- Spreads the light of a green LED tape round a rear corner of a mobile robot, so that people behind and beside it see its state.
- Corner: a quarter round of 148 mm outside radius at the light's height, leaning in 1.5 degrees. The plastic wall is 3.4 mm thick.
- Opening: round-ended, 14 mm high and 210 mm long, cut along the corner's diagonal.
- Tape: 10 mm high, glued to the back of this part.
- The part is fitted from inside with a 0.1 mm bond line, and both corners take the same piece.
- Exposed to knocks and cleaning cloths.
- Need: 600 a year.

Light must leave evenly over a full quarter turn, so the part is one curved band in green opal acrylic. A curved, leaning shape is costly to machine 600 times a year, and a small injection mould suits it.

The band stands 0.5 mm proud of the wall. Its play above and below is about 0.4 mm near the ends and 0.9 in the middle, where the draft has narrowed it most. Behind the wall a 1.5 mm flange laps 4 mm beyond the opening and gives the adhesive its area. The flange's back follows the corner too, and carries the tape.

The mould opens along the corner's diagonal. The band's edges have 0.6 degrees of draft that way, and its ends lie at 45 degrees, so nothing is undercut. The middle is 5.5 mm thick, which makes the cycle slow but is bearable at this number.

CAD program (build123d, mm):

```python
"""Light diffuser."""

import functools
import math
from build123d import *

BODY_W, BODY_R = 464, 152  # orange shell at its lower edge: width, corner radius
BODY_L = 654
CLEARANCE, BODY_TOP, SHOULDER_R = 25, 263, 18
SHELL_T = 3.4
DRAFT = 1.5
CORNER_X, CORNER_Y = BODY_W / 2 - BODY_R, BODY_L / 2 - BODY_R  # centre of the corners
LIGHT_Z, LIGHT_H, LIGHT_CHORD = 175, 14, 210
LIGHT_PLAY, LIGHT_PROUD, LIGHT_LAP, LIGHT_FLANGE_T, LIGHT_DRAFT, BOND = 0.3, 0.5, 4, 1.5, 0.6, 0.1


def plan(radius):
    """The chassis' outline in plan, with that corner radius."""
    with BuildSketch() as outline:
        RectangleRounded(2 * (CORNER_X + radius), 2 * (CORNER_Y + radius), radius)
    return outline.sketch


def wall_r(z):
    """Corner radius of the shell's outside at a height."""
    return BODY_R - (z - CLEARANCE) * math.tan(math.radians(DRAFT))


@functools.cache
def skin(inset=0, bottom=CLEARANCE):
    """The orange body as one solid, smaller all round by inset."""
    with BuildPart() as body:
        extrude(Pos(0, 0, bottom) * plan(wall_r(bottom) - inset), BODY_TOP - inset - bottom, taper=DRAFT)
        fillet(body.edges().group_by(Axis.Z)[-1], SHOULDER_R - inset)
    return body.part


def corner_skin(inset):
    """The body seen from the centre of a corner, which lies between +x and +y."""
    return skin(inset).moved(Pos(-CORNER_X, -CORNER_Y))


def corner_band(length, height, outer, inner, draft=0):
    """A round-ended band that follows a corner at the height of the lights, between two depths under the skin."""
    with BuildPart() as band:
        with BuildSketch(Plane((0, 0, LIGHT_Z), x_dir=(-1, 1, 0), z_dir=(1, 1, 0)).offset(0.6 * BODY_R)):
            SlotOverall(length, height)
        extrude(amount=0.4 * BODY_R, taper=draft)
        add(corner_skin(outer), mode=Mode.INTERSECT)
        add(corner_skin(inner), mode=Mode.SUBTRACT)
    return band.part


with BuildPart() as diffuser:
    add(corner_band(LIGHT_CHORD + 2 * LIGHT_LAP, LIGHT_H + 2 * LIGHT_LAP, SHELL_T + BOND, SHELL_T + BOND + LIGHT_FLANGE_T))
    add(corner_band(LIGHT_CHORD - 2 * LIGHT_PLAY, LIGHT_H - 2 * LIGHT_PLAY, -LIGHT_PROUD, SHELL_T + 1, LIGHT_DRAFT))

result = diffuser.part
```
